- Holds a linear axis to a machine frame. Four share the work, two on each flank.
- Datum: the line where the rail's flank meets the frame's face, at the foot's middle. x runs out from the flank, y up from the frame, z along the rail.
- Rail flank: a T-slot for M5 nuts, mouth 6.2 mm, centred at y = 11.
- Frame: two M8 studs at x = 18, z = ±32, standing 20 mm high, with 13 mm nuts.
- A moving sensor flag passes at y = 23. Everything stays below it.
- Load: 1500 N from a carriage hitting its end stop and 230 N of weight, shared by four: about 430 N along the rail.
- The customer slides it along the rail to suit the frame, with ordinary keys.
- Indoor, dusty. 2400 a year.

The job is to join two faces at a right angle, so the foot is an angle. I extrude it in 6063-T6, because at 2400 a year one die gives square legs and a 2.5 mm root radius, and each foot is then only sawn, milled round at two corners and drilled.

The legs are 30 and 20 mm, both 4 mm thick. The 20 mm leg stays 3 mm under the flag. At x = 18 a 16 mm washer begins at x = 10, clear of the root radius.

Two M5 screws hold the foot to the slot by friction. For 430 N at a friction of 0.15, each must clamp with 1.4 kN, which an M5 gives easily. They sit at z = ±18, where a straight key passes between the M8 nuts. The length of 84 mm leaves 5.5 mm of metal beyond each 9 mm stud hole.

CAD program (CadQuery, mm):

```python
"""Foot."""

import cadquery as cq

SIDES = (1, -1)
CLEARANCE = {3: 3.4, 4: 4.5, 5: 5.5, 6: 6.6, 8: 9}
RAIL_BACK = 33
NUT_SLOT_Y = 22
FOOT_L, FOOT_W, FOOT_H, FOOT_T = 84, 30, 20, 4
FOOT_ROOT_R, FOOT_CORNER_R = 2.5, 4
FOOT_SCREW_Z, FOOT_STUD_Z, FOOT_STUD_X = 18, 32, 18

foot = (
    cq.Workplane("XY", origin=(0, 0, -FOOT_L / 2))
    .polyline([(0, 0), (FOOT_W, 0), (FOOT_W, FOOT_T), (FOOT_T, FOOT_T), (FOOT_T, FOOT_H), (0, FOOT_H)])
    .close()
    .extrude(FOOT_L)
    .edges(cq.selectors.NearestToPointSelector((FOOT_T, FOOT_T, 0)))
    .fillet(FOOT_ROOT_R)
    .edges("|Y and >X")
    .fillet(FOOT_CORNER_R)
)

screw_holes = (
    cq.Workplane("YZ")
    .pushPoints([(RAIL_BACK - NUT_SLOT_Y, s * FOOT_SCREW_Z) for s in SIDES])
    .circle(CLEARANCE[5] / 2)
    .extrude(FOOT_T)
)
stud_holes = (
    cq.Workplane("XZ")
    .pushPoints([(FOOT_STUD_X, s * FOOT_STUD_Z) for s in SIDES])
    .circle(CLEARANCE[8] / 2)
    .extrude(-FOOT_T)
)

result = foot.cut(screw_holes).cut(stud_holes)
```
